Technicians unplug the leads of a robot's rear cover through an opening in it. We need the lid: 60 a year, painted to match, and flush.

Datum: floor midway between the wheels, x forward, z up. Seen from behind, the opening is 261 wide and 217 high with 50.5 corners, centred on z 288. On the middle line the cover's outer skin passes through these points:

| x | z |
|---|---|
| −270 | 175 |
| −262 | 221 |
| −244 | 270 |
| −212 | 322 |
| −167 | 374 |
| −116 | 418 |

At y ±130 it lies about 26 further forward at the opening's mid-height. The seam should be an even 1 mm.

Two tabs reach under the lid on the middle line, with M4 threads at z 192 and 387, square to the skin. Their faces are 3.2 below the outer skin. Someone may lean on the lid's middle with 100 N.

Flush means that the lid carries on the cover's double curve. I form it from ABS sheet over a mould of that same surface, then rout the outline, drill and paint. At 60 a year one simple mould is enough.

Seen from behind it is 259.3 × 215.4 with 49.5 corners. A gap of 1 mm all round in that view would be uneven on the skin itself: at the upper edge, where the skin leans 49° from upright, the seam would open to 1 / cos 49° = 1.5 mm, and at the sides, where it curves forward, to 1.15, against 1.0 at the lower edge. So the gap seen from behind is 0.65 above, 0.87 at the sides and 1 below, which makes the seam 1 mm along the skin, to within 0.1 round the corners. The lid still lifts straight off backward. The wall is 3 mm, so the lid, screwed down onto the tabs, sits only 0.2 below the cover.

Two 4.5 mm holes, square to the skin, take M4 screws into the tabs. Two screws are quick to undo, and they sit near the upper and lower edges, leaving the opening free for a hand.

The tabs are 226 apart along the slope. With 100 N midway the bending moment is 5,650 N mm; even a flat sheet of this width would see only 5,650 / 388 = 15 MPa, and the curve stiffens it further.

The part in build123d (millimetres):

```python
"""Hatch."""

import math
from bisect import bisect
from functools import cache
from itertools import accumulate
from build123d import *

WALL = 3  # formed ABS covers
SEAM = 1  # between fixed covers
CLEAR = {3: 3.4, 4: 4.5, 5: 5.5, 6: 6.6, 8: 9, 10: 11}
BASE_ROWS = [(289, 40, -281, 40, 242, 3.05, 3.0), (285, 125, -275, 125, 237, 3.05, 3.0), (282, 175, -270, 175, 231, 3.08, 3.0), (279, 221, -262, 221, 222, 3.12, 3.0),
             (273, 260, -244, 270, 212, 3.3, 3.0), (259, 296, -212, 322, 202, 3.65, 3.05), (233, 320, -167, 374, 193, 4.2, 3.1), (202, 332, -116, 418, 182, 4.9, 3.1),
             (170, 338, -66, 452, 164, 5.0, 3.1), (140, 341, -10, 481, 130, 4.4, 3.1)]
BASE_TAPER = 2.5  # degrees by which its sides close in toward the back
HATCH_W, HATCH_Z, HATCH_TOP, HATCH_R = 260, 180, 396, 50
HATCH_GAP = (0.87, 1, 0.65)  # at the lid's sides, below and above, seen from behind; along the leaning skin each is as wide as SEAM


def blend(rows, count, size=lambda row: row):
    """That many rows at even steps along a smooth curve through the given ones."""
    knots = [0, *accumulate(math.dist(size(a), size(b)) for a, b in zip(rows, rows[1:]))]
    steps = [b - a for a, b in zip(knots, knots[1:])]
    columns = []
    for values in zip(*rows):
        rates = [(b - a) / h for a, b, h in zip(values, values[1:], steps)]
        carry, bends = [0], [0]
        for k in range(1, len(steps)):
            pivot = 2 * (steps[k - 1] + steps[k]) - steps[k - 1] * carry[-1]
            carry.append(steps[k] / pivot)
            bends.append((6 * (rates[k] - rates[k - 1]) - steps[k - 1] * bends[-1]) / pivot)
        bends.append(0)
        for k in range(len(steps) - 1, 0, -1):
            bends[k] -= carry[k] * bends[k + 1]
        column = []
        for i in range(count):
            s = knots[-1] * i / (count - 1)
            k = min(bisect(knots, s), len(steps)) - 1
            t = (s - knots[k]) / steps[k]
            column.append((1 - t) * values[k] + t * values[k + 1] - steps[k] ** 2 * t * (1 - t) * ((2 - t) * bends[k] + (1 + t) * bends[k + 1]) / 6)
        columns.append(column)
    return list(zip(*columns))


def oval(front, rear, half, n, middle, count=48):
    """Points (x, y) round a rounded square; n is 2 for an ellipse and grows with the fullness; (in front, behind) if they differ."""
    points = []
    for k in range(count):
        c, s = math.cos(math.tau * k / count), math.sin(math.tau * k / count)
        power = n[c < 0] if isinstance(n, tuple) else n
        r = (abs(c) ** power + abs(s) ** power) ** (-1 / power)
        points.append((middle + r * c * (front - middle if c > 0 else middle - rear), r * s * half))
    return points


def skin(rings, inset=0.0, closed=True):
    """The solid lofted through flat rings of points, which run anticlockwise about the way they follow each other; inset moves its skin inward."""
    wires, count = [], len(rings[0])
    for j, ring in enumerate(rings):
        before, after = rings[max(j - 1, 0)], rings[min(j + 1, len(rings) - 1)]
        points = []
        for k, point in enumerate(ring):
            along = ring[(k + 1) % count] - ring[k - 1] if closed else ring[min(k + 1, count - 1)] - ring[max(k - 1, 0)]
            points.append(point - along.cross(after[k] - before[k]).normalized() * inset)
        if j in (0, len(rings) - 1):
            up = (ring[count // 3] - ring[0]).cross(ring[2 * count // 3] - ring[0]).normalized()
            level = sum(p.dot(up) for p in points) / count
            points = [p - up * (p.dot(up) - level) for p in points]
        curve = Edge.make_spline(points, periodic=closed, parameters=list(range(count + closed)))
        wires.append(Wire([curve] if closed else [curve, Edge.make_line(points[-1], points[0])]))
    return Solid.make_loft(wires)


def meets(body, start, way):
    """Where a line from start first leaves the body: a plane with z outward and x level."""
    point, normal = min(((p, n) for p, n in body.find_intersection_points(Axis(start, way)) if (p - Vector(start)).dot(Vector(way)) > 0), key=lambda hit: (hit[0] - Vector(start)).length)
    return Plane(point, x_dir=Vector(0, 0, 1).cross(normal), z_dir=normal)


def bores(planes, d, reach=12):
    """Drilled holes through a cover, square to its skin."""
    return [Solid.make_cylinder(d / 2, 2 * reach, plane.offset(-reach)) for plane in planes]


def base_rings(rows, count):
    slope = math.tan(math.radians(BASE_TAPER))
    return [[Vector(x, y * (1 + slope * x / half), zr + (zf - zr) * (x - rear) / (front - rear)) for x, y in oval(front, rear, half, (nf, nr), (front + rear) / 2)]
            for front, zf, rear, zr, half, nf, nr in blend(rows, count, lambda row: row[:4])]


@cache
def base_body(inset=0.0):
    return skin(base_rings(BASE_ROWS, 22), inset)


def rounded(size, by=0.0):
    """A rounded rectangle (length, width, radius, and a second radius if the rear corners differ), grown by that much all round."""
    with BuildSketch() as sketch:
        Rectangle(size[0] + 2 * by, size[1] + 2 * by)
        fillet(sketch.vertices().group_by(Axis.X)[-1], size[2] + by)
        fillet(sketch.vertices().group_by(Axis.X)[0], size[-1] + by)
    return sketch.face()


@cache
def rear_seat(y, z):
    return meets(base_body(), (0, y, z), (-1, 0, 0))


def hatch_face():
    """The lid's outline seen from behind: the opening's, less the gaps."""
    side, below, above = HATCH_GAP
    low, high = HATCH_Z - SEAM / 2 + below, HATCH_TOP + SEAM / 2 - above
    return Plane.YZ * Pos(0, (low + high) / 2) * rounded((HATCH_W + SEAM - 2 * side, high - low, HATCH_R - SEAM / 2))


def hatch_seats():
    return [rear_seat(0, z) for z in (HATCH_Z + 12, HATCH_TOP - 9)]


with BuildPart() as hatch:
    add(base_body())
    add(base_body(WALL), mode=Mode.SUBTRACT)
    add(Solid.extrude(hatch_face(), (-400, 0, 0)), mode=Mode.INTERSECT)
    add(bores(hatch_seats(), CLEAR[4]), mode=Mode.SUBTRACT)

result = hatch.part
```
